A greenhouse robot carries 55 kg of spray liquid, and this vessel holds it; 60 a year. Take the middle of its underside as datum. It stands in a tray 489 mm wide inside, between chocks 192 mm to front and rear. The lid above is at 439 mm, and the filler with its cap needs 28.4 mm of that. The filler has a 150 mm opening and eight M4 screws on a 188 mm circle, 40 mm forward. Under a spot 65 mm right and 98 back, the tray has a 118 mm hole with 72 mm of depth below. Rubber sleeves for a 4 mm wall seal the fittings. On top, 19 mm holes go at 65 right, 124 back and 10 right, 130 back, and a 25 mm one at 60 left, 120 back. The right wall has 19 mm holes 130 back, 61 and 361 up. A 25 mm drain leaves at the lowest point.

Sixty a year won't pay for a blow mould, and a hollow body with no seams suits chemicals, so I choose rotationally moulded HDPE with the 4 mm wall that the sleeves ask for. At 456 × 370 × 394 mm it holds 62 L to the brim, which leaves air over 55. Edges are rounded to 25 mm, so the powder coats them evenly.

Flat walls would bulge, so grooves 5 mm deep stiffen them: eight upright ones, three in the floor and two in the roof. Those in the floor end short, and the last liquid runs round them.

It runs to a sump 92 mm across and 20 deep, which hangs in the tray's hole. The suction tube comes down into it and the drain leaves from its floor. A raised neck, 212 mm across and 11 high, gives the filler a flat seat; its top, at 405 mm, leaves about 5.5 mm between cap and lid. It is that low because such a moulding strays by 1%, here 4 mm: a neck of 14 mm would leave only 2.5 mm, and a tall tank would hold the lid 1.5 mm open. The radii at its top and foot are 5 mm, so that both fit in its height. Mouth and ports are cut after moulding.

The model, in CadQuery:

```python
"""Tank."""

import math
import cadquery as cq

SIDES = (1, -1)
CLEAR = {3: 3.4, 4: 4.5, 5: 5.5, 6: 6.6, 8: 9, 10: 11, 12: 13}  # clearance holes, ISO 273
DECK_Z = 298
BASE_H = 72
TRAY_Z = DECK_Z + BASE_H
TRAY_T = 1.2
FLOOR = TRAY_Z + TRAY_T
TANK, TANK_Y, TANK_R, TANK_WALL = (456, 370, 394), -30, 25, 4  # 62 L to the brim
FLUTE_X, FLUTE_Y, FLUTE_R, FLUTE_DEEP = 85, 55, 12, 5  # grooves that stiffen the walls
LONG_FLUTE_X, LONG_FLUTE_L = 160, 250  # those in roof and floor end short, so that liquid runs round them
NECK_D, NECK_H, NECK_Y, NECK_EDGE, MOUTH_D = 212, 11, -70, 5, 150  # the mouth is ISO 9357's; the neck is low, so that the lid shuts over a tank 1% too tall
FILLER_PCD = 188
SUMP_D = 92
SUMP_H = 20
SUMP_Y = 68
SMALL_PORT = 19
LARGE_PORT = 25
LANCE = (-10, 100)
LEVEL_SWITCH = (60, 90)
PICKUP_OFF = 26
GAUGE_LOW = 432
GAUGE_TOP = 732
GAUGE_Y = 100
LANE_X = 65
X, Z = cq.Vector(1, 0, 0), cq.Vector(0, 0, 1)


def rod(d, z0, z1, x=0, y=0):
    return cq.Workplane("XY", origin=(x, y, z0)).circle(d / 2).extrude(z1 - z0)


def rim(d, z):
    """Picks the round edges of that diameter at that height."""
    return lambda e: e.geomType() == "CIRCLE" and abs(2 * e.radius() - d) < 0.002 and abs(e.arcCenter().z - z) < 0.002


def square(w, h):
    return [(a * w / 2, b * h / 2) for a in SIDES for b in SIDES]


def tank_body(inset):
    """The tank's outside, or the room so far within it; it stands on z = 0 about its middle, and its sump hangs below."""
    w, length, high = TANK
    neck_d, neck_top = NECK_D - 2 * inset, high + NECK_H - inset
    sump_d, sump_low = SUMP_D - 2 * inset, inset - SUMP_H
    out = FLUTE_R - FLUTE_DEEP
    body = (
        cq.Workplane("XY", origin=(0, 0, inset))
        .box(w - 2 * inset, length - 2 * inset, high - 2 * inset, centered=(True, True, False))
        .edges().fillet(TANK_R - inset)
        .union(rod(neck_d, high - TANK_R, neck_top, y=NECK_Y - TANK_Y))
        .edges().filter(rim(neck_d, neck_top)).fillet(NECK_EDGE - inset)
        .edges().filter(rim(neck_d, high - inset)).fillet(NECK_EDGE + inset)
        .union(rod(sump_d, sump_low, TANK_R, -LANE_X, SUMP_Y - TANK_Y))
        .edges().filter(rim(sump_d, sump_low)).fillet(8 - inset)
        .edges().filter(rim(sump_d, inset)).fillet(6 + inset)
    )
    flutes = (
        cq.Workplane("XY", origin=(0, 0, -high))
        .pushPoints(square(2 * FLUTE_X, length + 2 * out) + square(w + 2 * out, 2 * FLUTE_Y))
        .circle(FLUTE_R + inset)
        .extrude(2 * high)
    )
    body = body.cut(flutes)
    flute = long_flute(FLUTE_R + inset)
    for z, row in ((-out, (-1, 0, 1)), (high + out, SIDES)):
        for k in row:
            body = body.cut(flute.translate((k * LONG_FLUTE_X, 0, z)))
    return body


def long_flute(r):
    end, mid = LONG_FLUTE_L / 2, r * math.sqrt(0.5)
    return (
        cq.Workplane("XY")
        .moveTo(0, -end - r)
        .threePointArc((mid, -end - mid), (r, -end))
        .lineTo(r, end)
        .threePointArc((mid, end + mid), (0, end + r))
        .close()
        .revolve(360, (0, 0, 0), (0, 1, 0))
    )


def tank_ports():
    """Outlet, return, the gauge's two, level switch and drain, in the tank's coordinates, each with its way out and its hole."""
    w, _, high = TANK
    return [((-LANE_X, SUMP_Y + PICKUP_OFF - TANK_Y, high), Z, SMALL_PORT), ((LANCE[0], LANCE[1] - TANK_Y, high), Z, SMALL_PORT),
            *[((-w / 2, GAUGE_Y - TANK_Y, z - FLOOR), -X, SMALL_PORT) for z in (GAUGE_LOW, GAUGE_TOP)],
            ((LEVEL_SWITCH[0], LEVEL_SWITCH[1] - TANK_Y, high), Z, LARGE_PORT), ((-LANE_X, SUMP_Y - TANK_Y, -SUMP_H), -Z, LARGE_PORT)]


tank = tank_body(0).cut(tank_body(TANK_WALL))
filler = (
    cq.Workplane("XY", origin=(0, NECK_Y - TANK_Y, TANK[2] + NECK_H - TANK_WALL - 1))
    .circle(MOUTH_D / 2)
    .polarArray(FILLER_PCD / 2, 0, 360, 8)
    .circle(CLEAR[4] / 2)
    .extrude(2 * (TANK_WALL + 1))
)
tank = tank.cut(filler)
for spot, way, d in tank_ports():
    tank = tank.cut(cq.Workplane(cq.Plane(spot, normal=way)).workplane(offset=-5).circle(d / 2).extrude(10))

result = tank
```
